When its batteries come out, a twin-boom aircraft would tip onto its tail. A loose leg under one boom prevents this, and this part joins the two by hand, without tools.

Requirements:
- Boom: carbon tube, 30 mm outside, its axis 463 mm above the ground.
- Leg: carbon tube, 8 mm outside and 440 mm long, upright under the boom.
- Load: up to 25 N down the leg. The part must stay on the boom when the aircraft is nudged.
- It goes on and off thousands of times and must not scratch the tube.
- In flight, leg and part are stowed together, the leg lying level, with the leg's axis 14 mm from the pod's wall at the ring. The wall leans in above: 17 mm higher, it is only 10 mm out from that axis, measured level.
- 100 a year.

A part that snaps over a tube must bend often and not crack, which suits PA12. Powder printing makes it in one piece without a tool.

The ring has a 29.4 mm bore, 0.6 mm under the boom, so that it grips. Its walls are 2.5 mm thick. The mouth is 25 mm wide, so each arm opens 2.5 mm; taken as a straight arm 27 mm long, that strains it by about 1.3%. The lips flare outward to lead the tube in.

Below hangs a socket, 12 mm across and bored 8.2 mm, in which 20 mm of the leg is glued. The bore ends 19 mm under the boom's axis, so the leg's foot hangs 463 - 19 - 440 = 4 mm over the ground and the tail hardly drops. When stowed, the ring stands upright with its 14 mm width toward the wall. The clip clears the wall by 14 - 7 = 7 mm level with the leg, but by only 10 - 7 = 3 mm at the ring's upper edge, where the wall leans in.

The model, in build123d:

```python
"""Stand clip. The origin is on the boom's axis, with y along the boom and z up."""

from build123d import *

BOOM_D = 30
STAND_D = 8
STAND_CLIP_W = 14
STAND_SEAT = 19


def rod(start, end, diameter):
    start, end = Vector(start), Vector(end)
    return Solid.make_cylinder(diameter / 2, (end - start).length, Plane(start, z_dir=end - start))


bore = BOOM_D - 0.6
with BuildPart() as clip:
    with BuildSketch(Plane.XZ):
        Circle(bore / 2 + 2.5)
    extrude(amount=STAND_CLIP_W / 2, both=True)
    add(rod((0, 0, 0), (0, 0, -STAND_SEAT - 20), STAND_D + 4))
    with BuildSketch(Plane.XZ):
        Circle(bore / 2)
        Polygon((-12.5, 0), (12.5, 0), (12.5, 9), (17, 18), (-17, 18), (-12.5, 9), align=None)
    extrude(amount=STAND_CLIP_W, both=True, mode=Mode.SUBTRACT)
    add(rod((0, 0, -STAND_SEAT), (0, 0, -STAND_SEAT - 21), STAND_D + 0.2), mode=Mode.SUBTRACT)

result = clip.part
```
